Transistors on a battery's monitor board lose 4 W in a closed aluminium case, and that heat has to reach the case's two side walls, which stand 73.2 mm apart. The hot patch is 44 × 19 mm, midway between the walls, and is covered by a soft insulating thermal pad whose free face is the datum; in front of it there is 5.5 mm of room in the middle and 9.5 mm beside the walls, but thin insulated wires rise 29 mm to either side of the middle, the nearest 3.7 mm in front of it. Neighbouring pieces leave a band 20.5 mm high across the case, and the piece goes in with the board as the pack is closed, 200 times a year.

Heat must travel about 29 mm, from the middle of each half of the patch to the middle of the joint with the wall, so conductivity counts and strength hardly does. I choose nearly pure aluminium, 1050, 2 mm thick and 19.5 mm high. With 2 W going each way through 39 mm², the metal warms by about 6.5 K; at 1 mm it would be twice that.

The strip lies flat on the pad and covers its full height. Both ends are bent forward into flanges 9 mm long, with a 2 mm inner radius. About 5 mm of each is flat against the wall, bonded with heat-conducting adhesive. Over the flanges' ends it measures 72.8 mm, or 0.4 mm less than the case as measured, which leaves 0.2 mm a side for that adhesive. A width of 73.1 mm, with 0.05 mm a side, is too tight: two bends hold such a width to about ±0.2 mm, so some strips would jam in the case. The price is heat: at 1 W/mK, 0.2 mm of adhesive costs about 4 K instead of 1 K.

A laser-cut strip with two bends does the job. It stays bare, since a coating would only add resistance to the heat.

CAD program (build123d, mm):

```python
"""Heat spreader. z = 0 is the face that bears on the monitor's pad; its flanges are bonded to the case with heat-conducting adhesive."""

from build123d import *

PACK_W = 76
PACK_WALL = 1.4
SPREADER_T = 2
SPREADER_Z = (11.5, 31)
SPREADER_FLANGE = 9
SPREADER_BEND_R = 2
SPREADER_BOND = 0.2  # a side; two bends hold the width over the flanges to about 0.2 either way
SPREADER_X = PACK_W / 2 - PACK_WALL - SPREADER_BOND


def outline(*corners):
    """A closed outline through (x, y) or (x, y, corner radius)."""
    with BuildSketch() as shape:
        with BuildLine():
            Polyline(*[c[:2] for c in corners], close=True)
        make_face()
        for radius in {c[2] for c in corners if len(c) > 2}:
            spots = [Vector(*c[:2]) for c in corners if c[2:] == (radius,)]
            fillet([v for v in shape.vertices() if any((Vector(v) - s).length < 1e-4 for s in spots)], radius)
    return shape.sketch


def both_sides(half):
    """The corners of an outline that is symmetric about x = 0."""
    return [*half, *[(-c[0], *c[1:]) for c in reversed(half)]]


half = [(SPREADER_X, 0, SPREADER_BEND_R + SPREADER_T), (SPREADER_X, SPREADER_FLANGE), (SPREADER_X - SPREADER_T, SPREADER_FLANGE), (SPREADER_X - SPREADER_T, SPREADER_T, SPREADER_BEND_R)]
with BuildPart() as spreader:
    extrude(Plane.XZ * outline(*both_sides(half)), amount=(SPREADER_Z[1] - SPREADER_Z[0]) / 2, both=True)

result = spreader.part
```
